- Carries 3 A at 5 kV DC from a cable plug in air to a contact in vacuum.
- Measured in mm from the tip in air:
  - Plug: its socket slides over a contact 1.35 across and 5.4 long, pushing with up to 20 N.
  - Alumina tube: 2.2 bore from 10.95 to 25.1; it guides the pin.
  - Metal hub on the alumina: 1.7 hole from 25.7 to 28.1. The pin is sealed here and needs a positive stop at 25.7.
  - Vacuum contact: 9 deep, for a 1.65 pin. The pin may reach 42.
- From 10.95 to 16 the alumina, 6.6 outside, fills the gap to the shield. The cable is 50 ohms; come near it there.
- The pin goes in from the air side. Bakes reach 450 °C.
- 200 a year, no field emission from sharp ends.

One piece avoids a joint in the current path. It is Kovar, because it is sealed beside alumina and must grow with it, and it is turned from ground rod of the stem's size.

The 2.1 stem slides in the guide bore with 0.1 of play. It ends in a shoulder at 25.7, which meets the hub and carries the plug's push. Beyond it the pin is 1.65 across and ends at 38.7 in a hemisphere, against field emission. That leaves 9.8 of straight pin past the hub for the contact.

Inside the alumina a full stem would give only about 26 ohms. From 11.7 to 16.7 it is therefore necked to 1.35, which gives about 59; the 0.75 of full stem before it stays as a guide. The air round the neck can discharge on a fast voltage ramp, and I accept that for a DC bias.

The thinnest full section, 1.43 mm², carries 3/1.43 = 2.1 A/mm². A taper to 0.4 over 1.5 leads the plug's socket on.

CAD program (CadQuery, mm):

```python
"""Centre pin. z = 0 is the contact's point."""

import cadquery as cq

LAND_TO = 23.5
PIN_D, PIN_TO = 1.65, 45.5
CONTACT_D, CONTACT_AT, CONTACT_L = 1.35, 6.8, 5.4
POINT_D, POINT_L = 0.4, 1.5
STEM_D, STEM_TO = 2.1, 32.5
NECK_D, NECK_L = 1.35, 5  # raises the impedance inside the alumina
PIN_L, STEM_END, NECK_END = PIN_TO - CONTACT_AT, STEM_TO - CONTACT_AT, LAND_TO - CONTACT_AT

pin = (
    cq.Workplane("XZ")
    .moveTo(0, 0)
    .lineTo(POINT_D / 2, 0)  # point
    .lineTo(CONTACT_D / 2, POINT_L)
    .lineTo(CONTACT_D / 2, CONTACT_L)
    .lineTo(STEM_D / 2, CONTACT_L)
    .lineTo(STEM_D / 2, NECK_END - NECK_L)  # neck
    .lineTo(NECK_D / 2, NECK_END - NECK_L)
    .lineTo(NECK_D / 2, NECK_END)
    .lineTo(STEM_D / 2, NECK_END)
    .lineTo(STEM_D / 2, STEM_END)
    .lineTo(PIN_D / 2, STEM_END)
    .lineTo(PIN_D / 2, PIN_L - PIN_D / 2)
    .tangentArcPoint((0, PIN_L), relative=False)
    .close()
    .revolve(360, (0, 0), (0, 1))
)

result = pin
```
